Two of these upright plates join the upper and lower plates of a manipulator's head, and carry the tubes in which its side-shift rods slide.

- Datum: the front edge of the horizontal plates, halfway between them. x is forward, z up.
- The plates are 19.05 mm thick, and their facing surfaces are at z ±76.
- The slide tubes are 57.15 mm in diameter, at x 38, z ±80, and are welded in.
- A vacuum coupling 48 mm in diameter, centred at z 0, sweeps sideways across the front. Its rear end is at x 65.
- With the load shifted fully to one side, one cheek takes nearly all of a 14 kN pull at one tube and an equal push at the other.
- 300 a year.

The slide tubes sit almost level with the horizontal plates, so most of the pull passes straight from one into the other. The cheek ties them together and keeps the tubes parallel. Laser-cut 9.53 mm S355 is enough: the narrow middle is 109 mm deep, and 14 kN across it makes 13 MPa.

The rear part fits between the plates for 53 mm. In front of their edges the cheek rises to z ±117, so it can be welded along two sides of each corner. The 57.45 mm holes let the tubes pass right through and be welded all round.

The front edge stands at x 75 by the tubes but steps back to x 56 over the middle. That leaves the vacuum coupling 9 mm as it sweeps past. One flat cut part serves both sides, and as top and bottom are mirror images, it can't be fitted upside down.

CAD program (build123d, mm):

```python
"""Yoke cheek, drawn flat: x runs forward from 368 mm behind the brief's datum, and y is the brief's z."""

from functools import cache
from build123d import *

def grid(xs, ys):
    return [(x, y) for x in xs for y in ys]


T10 = 9.53
SEAM = 0.3  # a cut hole is so much larger than what is welded into it
YOKE_GAP = 76
YOKE_FRONT = 368
GUIDE_X = 406
GUIDE_Z = 80
GUIDE_BOSS = 57.15
GUIDE_ROUND = 37
CHEEK_X = 315
WAIST = (424, 34)


def contour(*corners):
    """A face with straight sides; a third number is the radius at that corner."""
    with BuildSketch() as sketch:
        Polygon(*[corner[:2] for corner in corners], align=None)
        for x, y, *radius in corners:
            if radius:
                fillet(sketch.vertices().sort_by_distance((x, y, 0))[0], radius[0])
    return sketch.sketch


def holes(d, points):
    with Locations(*points):
        Hole(d / 2)


@cache
def make_yoke_cheek():
    with BuildPart() as cheek:
        front, top = GUIDE_X + GUIDE_ROUND, GUIDE_Z + GUIDE_ROUND
        upper = [(*WAIST, 8), (front, WAIST[1] + 16, 8), (front, top, 30), (YOKE_FRONT, top, 12), (YOKE_FRONT, YOKE_GAP), (CHEEK_X, YOKE_GAP)]
        extrude(contour(*upper, *[(x, -z, *radius) for x, z, *radius in upper[::-1]]), T10)
        holes(GUIDE_BOSS + SEAM, grid((GUIDE_X,), (-GUIDE_Z, GUIDE_Z)))
    return cheek.part


result = make_yoke_cheek()
```
